This shaft takes the drive from a machining centre's BT40 spindle (taper, flange with two drive slots, M16 pull stud) down to a bevel gear inside a right-angle head. Below the gauge line it carries, in order: a clamped ring of 40 mm bore from 27 to 41.5 mm, a 40 mm lip seal at about 45 mm, a bearing of 30 mm bore from 67 to 84 mm, a spacer, a bearing of 25 mm bore from 106 to 121 mm, a 1.5 mm shim, and the gear of 20 mm bore from 122.5 to 137 mm with a 6 × 6 × 14 mm key. An M17 × 1 locknut, 5 mm wide, clamps the stack upward. The load is 40 Nm at up to 4,000 rpm, with 220 Nm of rotating bending at the upper bearing's top face and up to 12 kN of drawbar pull. Make 1,000 a year.

Everything goes on from the lower end, so the diameters fall in steps: 40, 30, 25, 20 and the M17 thread. The one shoulder that takes the clamp force is at 67 mm, above the upper bearing. The step behind the gear stops short of the gear's back face, so the clamped parts bear on each other and not on the shaft.

Bending is worst at that shoulder: 220,000 Nmm / 2,651 mm³ = 83 MPa in the 30 mm section, before the notch effect. A ground radius of 1 mm eases the corner. Between the bearings the shaft widens from 25 to 30 mm on a cone.

The taper and seats need a hard, ground skin over a tough core. So I turn the shaft from 20MnCr5 bar, mill slots and keyway, carburise and grind. The threads are kept out of the case. A 3.5 mm long taper below the 40 mm surface opens the seal's lip without cutting it.

The part in FreeCAD (millimetres):

```python
"""Shank. z = 0 is the apex of the bevel gear's pitch cone and z points up, to the taper; the gauge line is at z = 155."""

import math
import FreeCAD as App
import Part
from FreeCAD import Vector

EDGE = 0.5  # usual chamfer
ROOT_R = 0.5  # in the corners of slots that are hardened
FIT = 0.03  # play of spigots and sliding fits, off the shaft
LEAD, LEAD_L = 0.3, 1  # lead-in of seats and spigots, a side and along
RELIEF_W = 1.5  # behind a locknut's thread
PITCH = {3: 0.5, 4: 0.7, 5: 0.8, 6: 1, 10: 1.5, 16: 2}  # ISO coarse threads
UPPER_BORE, UPPER_WIDTH, UPPER_EDGE = 30, 17, 1  # 32006
LOWER_BORE, LOWER_WIDTH = 25, 15  # 32005
REAR_BORE = 17  # diameter of the locknut's thread
SHIM_T = 1.5
KEY_W = 6
KEY_L = 14
KEY_DEEP = 3.5
TAIL_D = REAR_BORE
LOCKNUT_W = 5
LOCKNUT_PITCH = 1
TAIL_ROOT_D = TAIL_D - 1.5 * LOCKNUT_PITCH
SEAL_LEAD = 1.5
SEAL_LEAD_L = 3.5
GEAR_BORE = 20
GEAR_SEAT, GEAR_BACK = 18, 32.5  # its two faces, from the apex
KEY_Z, SHIM_Z = (GEAR_SEAT + GEAR_BACK) / 2, GEAR_BACK + SHIM_T
LOWER_SEAT = SHIM_Z + LOWER_WIDTH
UPPER_SEAT = 71
SWELL_FROM = 2
SWELL_TO = 9
GAUGE, GAUGE_D, TAPER_L, TAPER = 155, 44.45, 65.4, 7 / 24
FLANGE_D, FLANGE_BACK, FLANGE_FRONT, UNDERCUT_D = 63, 2, 27, 43
VEE_Z, VEE_ROOT_D, VEE_MOUTH = 16.6, 53, 10
VEE_FLOOR = VEE_MOUTH - (FLANGE_D - VEE_ROOT_D) * math.tan(math.radians(30))
SLOT_W = 16.1
SLOT_FLOOR = 22.6
SLOT_END = 24
STUD_M, STUD_DEEP, PILOT_D, PILOT_DEEP = 16, 32, 17, 9
SMALL_END_D, SHANK_END = GAUGE_D - TAPER_L * TAPER, GEAR_SEAT - LOCKNUT_W
RING_BORE = 40
SHAFT_D = RING_BORE - FIT
SHANK_SEATS = [
    (GEAR_BORE - 2 * LEAD, GEAR_SEAT + RELIEF_W), (GEAR_BORE, GEAR_SEAT + RELIEF_W + LEAD_L), (GEAR_BORE, GEAR_BACK + EDGE, ROOT_R),
    (LOWER_BORE - 2 * LEAD, GEAR_BACK + EDGE), (LOWER_BORE, GEAR_BACK + EDGE + LEAD_L), (LOWER_BORE, LOWER_SEAT + SWELL_FROM),
    (UPPER_BORE, LOWER_SEAT + SWELL_TO), (UPPER_BORE, UPPER_SEAT + UPPER_WIDTH, UPPER_EDGE), (SHAFT_D - 2 * SEAL_LEAD, UPPER_SEAT + UPPER_WIDTH),
    (SHAFT_D, UPPER_SEAT + UPPER_WIDTH + SEAL_LEAD_L), (SHAFT_D, GAUGE - FLANGE_FRONT)]


def half_section(*points):
    """Half section of a turned piece from (diameter, z) corners; a third number rounds the (square) corner."""
    corners = [Vector(d / 2, 0, z) for d, z, *_ in points]
    edges = []
    last = corners[0]
    for i in range(1, len(points)):
        corner = corners[i]
        if len(points[i]) == 3:
            radius = points[i][2]
            before = (corners[i - 1] - corner).normalize() * radius
            after = (corners[i + 1] - corner).normalize() * radius
            middle = corner + (before + after) * (1 - math.sqrt(0.5))
            edges.append(Part.LineSegment(last, corner + before).toShape())
            edges.append(Part.Arc(corner + before, middle, corner + after).toShape())
            last = corner + after
        else:
            edges.append(Part.LineSegment(last, corner).toShape())
            last = corner
    edges.append(Part.LineSegment(last, corners[0]).toShape())
    return Part.Face(Part.Wire(edges))


def turned(*points):
    """The half section of these corners, turned about the z axis."""
    return half_section(*points).revolve(Vector(0, 0, 0), Vector(0, 0, 1), 360)


def slot(length, width, r, z):
    """Round-ended outline on the plane x = r, along z; its length is between the ends' centres."""
    a, w = length / 2, width / 2
    p1, p2 = Vector(r, -w, z - a), Vector(r, -w, z + a)
    p3, p4 = Vector(r, w, z + a), Vector(r, w, z - a)
    return Part.Face(Part.Wire([
        Part.LineSegment(p1, p2).toShape(),
        Part.Arc(p2, Vector(r, 0, z + a + w), p3).toShape(),
        Part.LineSegment(p3, p4).toShape(),
        Part.Arc(p4, Vector(r, 0, z - a - w), p1).toShape()]))


def tapped(d, deep):
    """A blind tapped hole under z = 0, with the drilled room below its thread."""
    core, drilled = d - PITCH[d], deep + 2 * PITCH[d]
    return turned((0, 0), (d, 0), (d, -deep), (core, -deep), (core, -drilled),
                  (0, -drilled - core / 2 * math.tan(math.radians(20))))


def keyway(z):
    """Keyway in a gear seat; its round ends lie beyond the square-ended key."""
    return slot(KEY_L, KEY_W, GEAR_BORE / 2 - KEY_DEEP, z).extrude(Vector(2 * KEY_W, 0, 0))


def open_slot(length, width, floor):
    """A round-ended slot about z = 0 that opens toward +x."""
    cutter = slot(2 * length - width, width, floor, 0).extrude(Vector(width, 0, 0))
    floor_edges = [e for e in cutter.Edges if e.CenterOfMass.x < floor + 0.01]
    return cutter.makeFillet(ROOT_R, floor_edges)


def locknut_thread(end):
    """Outline of a shaft's end with its thread and relief."""
    face = end + LOCKNUT_W
    return [(TAIL_ROOT_D, end), (TAIL_D, end + 0.75), (TAIL_D, face), (TAIL_ROOT_D, face), (TAIL_ROOT_D, face + RELIEF_W)]


top, back, front, vee = GAUGE + TAPER_L, GAUGE - FLANGE_BACK, GAUGE - FLANGE_FRONT, GAUGE - VEE_Z
shank = turned(
    (0, SHANK_END), *locknut_thread(SHANK_END), *SHANK_SEATS, (FLANGE_D - 2 * EDGE, front), (FLANGE_D, front + EDGE),
    (FLANGE_D, vee - VEE_MOUTH / 2), (VEE_ROOT_D, vee - VEE_FLOOR / 2), (VEE_ROOT_D, vee + VEE_FLOOR / 2),
    (FLANGE_D, vee + VEE_MOUTH / 2), (FLANGE_D, back - EDGE), (FLANGE_D - 2 * EDGE, back),
    (UNDERCUT_D, back), (UNDERCUT_D, GAUGE), (GAUGE_D, GAUGE), (SMALL_END_D + TAPER, top - 1), (SMALL_END_D - 2, top),
    (PILOT_D + 2, top), (PILOT_D, top - 1), (PILOT_D, top - PILOT_DEEP), (0, top - PILOT_DEEP))
shank = shank.cut(tapped(STUD_M, STUD_DEEP).translated(Vector(0, 0, top)))
drive_slot = open_slot(SLOT_END, SLOT_W, SLOT_FLOOR).translated(Vector(0, 0, GAUGE))
shank = shank.cut(drive_slot)
shank = shank.cut(drive_slot.rotated(Vector(0, 0, 0), Vector(0, 0, 1), 180))
shank = shank.cut(keyway(KEY_Z))

result = shank.removeSplitter()
Part.show(result)
```
